- Job: keeps a turning ring inside the housing of a hand-set iris, and brakes it so that the setting holds.
- Datum: the turning ring's front face, height 0. It is flat between 32.4 and 34.9 mm diameter.
- Housing groove: 36 mm across, from 0.65 mm below the datum to 0.65 mm above it. The lip over it has a 35.2 mm bore, through which the part must pass.
- Press on the turning ring: 1 to 3 N. It must not lift more than 0.3 mm, or pins behind it drop out.
- Keep the middle 28 mm clear for light.
- Fitted once, by hand; the housing wall at the groove is only 0.5 mm thick.
- Dry, indoors, 0 to 60 °C.
- Quantity: 5,000 a year.

One C-shaped piece can both retain and brake if it is bowed. It is stamped from hardened spring steel strip, bowed over a mandrel and phosphated.

The C is 36.3 mm outside when free, so it presses outward in its groove, and 32 mm inside. To pass the lip it closes by 1.1 mm on the diameter, which takes 3.5 mm out of a gap that is 6.1 mm at its narrowest. The thin wall means it must be squeezed, not forced in.

At 0.38 mm thick it leaves 0.27 mm of headroom, which also limits the lift. It fills that with one even curve, 24 mm long: the middle rests on the turning ring, and the back and ends bear under the lip. A sharp crease could arch against the groove and jam. The curve is 2.5° as it sits and 6° more when free, for an estimated 1.3 N. That force is sensitive to the headroom and is to be tested.

The model, in CadQuery:

```python
"""Snap ring, bent as it sits. Its back lies on the XY plane, and it curves up toward the gap.

In the housing it is tipped by half the bow, gap end down, so that its middle rests on the turning ring's front face, the datum.
"""

from math import cos, degrees, radians, sin, tan
import cadquery as cq

OUTER_D = 37
THICK = 7
LEDGE_Z = 3.05
GROOVE_D, GROOVE_Z, GROOVE_W = 36, 5.35, 1.3  # in the housing; heights here run from the housing's back
RING_H = 2.95
SNAP_D, SNAP_T, SNAP_GAP = 32, 0.38, 22
SNAP_OUTER = GROOVE_D + 0.3  # drawn at its free diameter: it presses outward in its groove
SNAP_Z = LEDGE_Z + RING_H
HEADROOM = GROOVE_Z + GROOVE_W - SNAP_Z - SNAP_T
BOW_L = 24
BOW_R = BOW_L * (2 * SNAP_OUTER - BOW_L) / 8 / HEADROOM  # as it sits: its middle on the turning ring, its ends and its back under the lip
BOW = degrees(BOW_L / BOW_R)
BOW_X = -(BOW_R + SNAP_T / 2) * tan(radians(BOW / 2))  # where the bow starts


def snap_outline():
    """A C with its gap toward +X."""
    spread = OUTER_D * tan(radians(SNAP_GAP / 2))
    gap = (
        cq.Workplane("XY")
        .polyline([(0, 0), (OUTER_D, -spread), (OUTER_D, spread)])
        .close()
        .extrude(THICK, both=True)
    )
    return (
        cq.Workplane("XY")
        .circle(SNAP_OUTER / 2)
        .circle(SNAP_D / 2)
        .extrude(THICK, both=True)
        .cut(gap)
    )


def bow_point(radius, angle):
    """A point of the bow in the XZ plane, at an angle from its start."""
    a = radians(angle)
    return (BOW_X + radius * sin(a), BOW_R + SNAP_T - radius * cos(a))


snap = (
    cq.Workplane("XZ")
    .moveTo(-OUTER_D, 0)
    .lineTo(BOW_X, 0)
    .threePointArc(bow_point(BOW_R + SNAP_T, BOW / 2), bow_point(BOW_R + SNAP_T, BOW))
    .polarLine(OUTER_D, BOW)
    .polarLine(SNAP_T, BOW + 90)
    .lineTo(*bow_point(BOW_R, BOW))
    .threePointArc(bow_point(BOW_R, BOW / 2), (BOW_X, SNAP_T))
    .lineTo(-OUTER_D, SNAP_T)
    .close()
    .extrude(OUTER_D, both=True)
    .intersect(snap_outline())
)

result = snap
```
